- Passes the push of a ball nut to the carriage above it: 4.8 kN at worst, either way.
- Datum: screw axis and the carriage's middle.
- Nut: body 40 across, flange at the +y end with six M6 screws on a 51 circle at 0, 45, 135, 180, 225 and 315°, counted from +x upward. A grease port opens in the flange's seat on the same circle, at 202.5°.
- Carriage: flat 25 above the axis, 144 long; M6 screws at x ±26, y ±22, dowels 6 mm at x ±26, y 0.
- Room: 68 wide; the base lies 42 below the axis.
- Grease comes from the left through an M6 fitting at y 11, 19 above the axis.
- The nut must find the screw's own line before it is tightened. 400 a year.

The thrust acts 25 below the carriage and tries to tip the housing: 4.8 kN × 25 / (2 × 44) is about 1.4 kN a screw, easy for M6. A 6061-T6 block of 66 x 70 x 50 does it. Flange face, bore and top seat are milled in one set-up, so the nut stands square.

The bore is 40.4, 0.2 a side round the nut. The nut centres on the screw first, then the flange clamps it.

Grease needs two drillings. One goes down from the top, past the fitting's thread, to the port's height; the other runs in from the flange face to meet it. At 202.5° they pass between the flange screws and clear of the tapped holes in the top. Carriage and nut flange close their mouths, each on an O-ring in a recess 1.15 deep. The vertical one leaves 1.6 of wall to the bore.

The part in CadQuery (millimetres):

```python
"""Nut housing."""

import math
import cadquery as cq

AXIS_Z = 58  # the screw's axis above the module's underside; the part itself is drawn about that axis
LEAD_IN = 0.5  # chamfer of seats, pilots and dowel holes
PITCH = {2: 0.4, 2.5: 0.45, 3: 0.5, 4: 0.7, 5: 0.8, 6: 1, 8: 1.25}
TAP_DRILL = {3: 2.5, 4: 3.3, 5: 4.2, 6: 5, 8: 6.8}
DRILL_POINT = 140
DOWEL_D, DOWEL_L = 6, 16  # ISO 2338, half in each piece
NUT_D = 40
NUT_PCD = 51
NUT_HOLES = [(NUT_PCD / 2 * math.cos(math.radians(a)), NUT_PCD / 2 * math.sin(math.radians(a))) for a in (0, 45, 135, 180, 225, 315)]
NUT_HOUSING_W, NUT_HOUSING_L, NUT_HOUSING_H = 66, 70, 50
NUT_SEAT_D = NUT_D + 0.4  # the nut finds the screw's line before its flange is tightened
NUT_HOUSING_SCREWS = [(i * 26, j * 22) for i in (-1, 1) for j in (-1, 1)]  # M6
NUT_HOUSING_DOWELS = [(-26, 0), (26, 0)]
NUT_HOUSING_THREAD, NUT_THREAD = 12, 15
GREASE_Y, GREASE_Z = 11, 77  # the nipple's line, from the carriage's middle and above the module's underside
GREASE_ANGLE = 202.5  # between two bolt holes, and below the tapped holes in the nut housing's top
GREASE_PORT = (NUT_PCD / 2 * math.cos(math.radians(GREASE_ANGLE)), NUT_PCD / 2 * math.sin(math.radians(GREASE_ANGLE)))  # the nut is ordered with it
GREASE_D, GREASE_THREAD = 3, 7
GREASE_DROP_D, GREASE_DROP = 3.5, NUT_HOUSING_H / 2 - GREASE_PORT[1]  # the drilling from the top
GREASE_RUN = NUT_HOUSING_L / 2 - GREASE_Y + GREASE_D / 2  # the drilling from the flange face
SEAL_BORE, SEAL_CORD, SEAL_DEEP = 4, 1.5, 1.15  # O-rings on the mouths of both, squeezed by 23%
SEAL_D = SEAL_BORE + 2 * SEAL_CORD


def on_top(spots, z):
    return [cq.Location((x, y, z)) for x, y in spots]


def on_back(spots, y, z=0):
    return [cq.Location((u, y, z + v), (-90, 0, 0)) for u, v in spots]


def on_left(spots, x, y=0):
    return [cq.Location((x, y + u, v), (0, -90, 0)) for u, v in spots]


def placed(tool, locations):
    """Copies of a tool, one at each location."""
    return cq.Workplane("XY").pushPoints(locations).eachpoint(lambda loc: tool.val().moved(loc))


def turned(profile, plane="XZ"):
    """A round body from its half section: radius, and place along z (XZ) or y (XY)."""
    return cq.Workplane(plane).polyline(profile).close().revolve(360, (0, 0, 0), (0, 1, 0))


def drill_point(d):
    return d / 2 / math.tan(math.radians(DRILL_POINT / 2))


def drill_depth(thread, depth):
    return depth + 3 * PITCH[thread]


def tapped(thread, depth):
    """The room of a blind tapped hole, with the drilled end under its thread."""
    core, deep = TAP_DRILL[thread], drill_depth(thread, depth)
    return turned([(0, 0), (0, -deep - drill_point(core)), (core / 2, -deep), (core / 2, -depth), (thread / 2, -depth), (thread / 2, 0)])


def reamed(d, depth):
    """The room of a blind H7 hole with its lead-in."""
    core, deep = d - 0.2, depth + 1
    return turned([(0, 0), (0, -deep - drill_point(core)), (core / 2, -deep), (core / 2, -depth), (d / 2, -depth), (d / 2, -LEAD_IN), (d / 2 + LEAD_IN, 0)])


def sealed_drilling(d, depth):
    """The room of a grease drilling, with the recess for the O-ring at its mouth."""
    r, seal = d / 2, SEAL_D / 2
    return turned([(0, 0), (0, -depth - drill_point(d)), (r, -depth), (r, -SEAL_DEEP), (seal, -SEAL_DEEP), (seal, 0)])


def through_seat(d, near, far):
    """The room of a through bore along y, with a lead-in at each end."""
    r = d / 2
    return turned([(0, near), (r + LEAD_IN, near), (r, near + LEAD_IN), (r, far - LEAD_IN), (r + LEAD_IN, far), (0, far)], "XY")


end, top = NUT_HOUSING_L / 2, NUT_HOUSING_H / 2
result = (
    cq.Workplane("XY")
    .box(NUT_HOUSING_W, NUT_HOUSING_L, NUT_HOUSING_H)
    .edges("|Y")
    .fillet(2)
    .cut(through_seat(NUT_SEAT_D, -end, end))
    .cut(placed(tapped(6, NUT_THREAD), on_back(NUT_HOLES, end)))
    .cut(placed(tapped(6, NUT_HOUSING_THREAD), on_top(NUT_HOUSING_SCREWS, top)))
    .cut(placed(reamed(DOWEL_D, DOWEL_L / 2), on_top(NUT_HOUSING_DOWELS, top)))
    .cut(placed(tapped(6, GREASE_THREAD), on_left([(GREASE_Y, GREASE_Z - AXIS_Z)], -NUT_HOUSING_W / 2)))
    # the carriage shuts this one
    .cut(placed(sealed_drilling(GREASE_DROP_D, GREASE_DROP), on_top([(GREASE_PORT[0], GREASE_Y)], top)))
    .cut(placed(sealed_drilling(GREASE_D, GREASE_RUN), on_back([GREASE_PORT], end)))
)
```
